A lift's moving table needs an arm that carries the sensor dog down beside the lift.

- Datum: the lift's middle (y) and its underside (z), with the table in its home position.
- Table: flat side face from z = 46 to 54, with M2.5 threads at y = 4.5 and 19, z = 50. Another plate lies on the table at z = 54.
- Dog: 1 mm thick, its back from y = 23 to 31 and z = 24 to 38.5. It is held by two M2 × 3 screws at y = 27.5, z = 30.5 and 35.5, driven from outside.
- A fixed cover lies 0.5 mm behind the table's side face, so nothing may stick out at the back.
- Fixed screw heads begin at y = 33.6.
- It moves 5.4 mm down and 2.2 mm up. It carries only the dog.
- Dry room. 50 a year.

The arm must be flat at the back, since a fixed cover is only 0.5 mm away. A plain laser-cut plate of 2 mm DC01 does this without a bend.

It is L-shaped. The upper bar runs from y = 0 to 31 and from z = 46.5 to 53.5, so it keeps 0.5 mm inside the table's side face at top and bottom. Two 2.9 mm holes take the M2.5 screws.

The leg is 8 mm wide, from y = 23 to 31, the same as the dog's back. It goes down to z = 22 and so supports the dog over its full height. It stays 2.6 mm clear of the fixed screw heads. The inner corner has a 2 mm radius.

The dog's holes are drilled and tapped M2 right through. A 3 mm screw passes 1 mm of dog and 2 mm of plate and ends flush. This is why the plate is no thinner: 2 mm still gives five turns of thread.

The model, in CadQuery:

```python
"""Dog hanger, drawn lying flat: x is the brief's y, y is the brief's z, and z runs outward from the table's side face."""

import cadquery as cq

LIFT_H = 54
DECK_Z = 46
HANGER_T, HANGER_Y, HANGER_FOOT, HANGER_SCREWS, BLADE_SCREWS = 2, (23, 31), 22, [(4.5, 50), (19, 50)], [(27.5, 30.5), (27.5, 35.5)]
CLEARANCE = {1.6: 1.8, 2: 2.4, 2.5: 2.9, 3: 3.4, 4: 4.5, 6: 6.6}

HANGER_OUTLINE = [
    (0, DECK_Z + 0.5),
    (HANGER_Y[0], DECK_Z + 0.5),
    (HANGER_Y[0], HANGER_FOOT),
    (HANGER_Y[1], HANGER_FOOT),
    (HANGER_Y[1], LIFT_H - 0.5),
    (0, LIFT_H - 0.5),
]

result = (
    cq.Workplane("XY")
    .polyline(HANGER_OUTLINE)
    .close()
    .extrude(HANGER_T)
    # inner corner between the arm and the blade
    .edges(cq.selectors.NearestToPointSelector((HANGER_Y[0], DECK_Z + 0.5, HANGER_T / 2)))
    .fillet(2)
    # clearance holes for the M2.5 hanger screws
    .faces(">Z")
    .workplane(origin=(0, 0, 0))
    .pushPoints(HANGER_SCREWS)
    .hole(CLEARANCE[2.5])
    # M2 tapped holes for the dog's blade
    .faces(">Z")
    .workplane(origin=(0, 0, 0))
    .pushPoints(BLADE_SCREWS)
    .hole(2)
)
```
